Eight supply lines enter a screened electronics box. Each passes a coil, then a feed-through capacitor. We need the chamber around the coils; a separate cover closes it.

Datum: the back of a tinned connector plate, and its row of eight pins at 4.2 mm pitch.

- The pins end in solder cups, open upward, 4 mm deep, ending 8.5 mm behind the plate.
- Round the pins, the connector's plastic body stands 2.5 mm out of the plate's back, 33 mm wide and 5 mm high, centred on the row.
- Coils: 3.8 mm across, 39 mm long with leads, laid in from above.
- Capacitors: 3 mm bodies, soldered from outside by a 3.8 mm flange. Their cups, also 4 mm deep, end 10.5 mm inside the flange.
- The finished filter slides through a wall opening 37.4 mm wide, reaching from 4.2 mm below the pin row to 7.2 mm above.

It must stop 64 MHz, solder to the plate and be non-magnetic. 600 a year.

The parts inside set the length. The pins' cups begin 4.5 mm behind the plate, so a 39 mm coil ends at 43.5 mm. The capacitor's cup starts 4 mm before that, and its flange sits 10.5 mm further on: the end wall's outside is at 50 mm.

I make the chamber an open trough, 36 mm wide and 10 mm high, so every joint is soldered in plain view. That leaves 0.7 mm all round in the wall's opening. With the floor's underside 3.5 mm below the pins, the coils clear the floor by 1.1 mm and the side walls by 0.9 mm. The connector's plastic clears them by 0.5 mm and 1 mm.

Brass sheet of 0.5 mm solders easily and isn't magnetic. It is laser-cut and bent. The side walls run on to the end wall's outer face, and solder fills the 0.2 mm gap at each corner. At its foot each corner has a relief for the bends, 1.5 mm square in the floor and 1 mm high. Even if solder doesn't bridge it, so small a hole is harmless at 64 MHz, where the wavelength is 4.7 m. The eight 3.1 mm holes lie about 1 mm from the bend and would be pulled out of shape, so they are drilled afterwards.

The part in CadQuery (millimetres):

```python
"""Filter can. The chamber between the header and the row of feed-through capacitors: a trough, soldered on the back of the plate at y = 0, and open above while the chokes are laid in. z = 0 is the floor's underside, 3.5 below the row of pins."""

import cadquery as cq

SEAM = 0.2
HEADER_PINS = [(i - 3.5) * 4.2 for i in range(8)]
CAN_W = 36
CAN_H = 10
CAN_L = 50
CAN_T = 0.5
CAN_AXIS = 3.5
FILTER_CAP_D = 3


def block(width, length, z, bends, r):
    """A block from y = 0 and from z upward, with the chosen edges rounded."""
    return (
        cq.Workplane("XY", origin=(0, 0, z))
        .box(width, length, CAN_H, centered=(True, False, False))
        .edges(bends)
        .fillet(r)
    )


t, w = CAN_T, CAN_W / 2

# floor and side walls, bent with an inside radius t
sides = block(CAN_W, CAN_L - 3 * t, 0, "|Y and <Z", 2 * t).cut(
    block(CAN_W - 2 * t, CAN_L - 3 * t, t, "|Y and <Z", t)
)

# floor and end wall
end = block(2 * (w - 3 * t), CAN_L, 0, "|X and >Y and <Z", 2 * t).cut(
    block(2 * (w - 3 * t), CAN_L - t, t, "|X and >Y and <Z", t)
)

# the walls run on to close the corners
side_walls = (
    cq.Workplane("XY", origin=(0, 0, 2 * t))
    .pushPoints([(s * (w - t / 2), CAN_L / 2) for s in (-1, 1)])
    .rect(t, CAN_L)
    .extrude(CAN_H - 2 * t)
)
end_wall = (
    cq.Workplane("XY", origin=(0, 0, 2 * t))
    .center(0, CAN_L - t / 2)
    .rect(2 * (w - t - SEAM), t)
    .extrude(CAN_H - 2 * t)
)

cap_holes = (
    cq.Workplane("XZ", origin=(0, CAN_L, 0))
    .pushPoints([(x, CAN_AXIS) for x in HEADER_PINS])
    .circle((FILTER_CAP_D + 0.1) / 2)
    .extrude(t)
)

can = sides.union(end).union(side_walls).union(end_wall).cut(cap_holes)

result = can
```
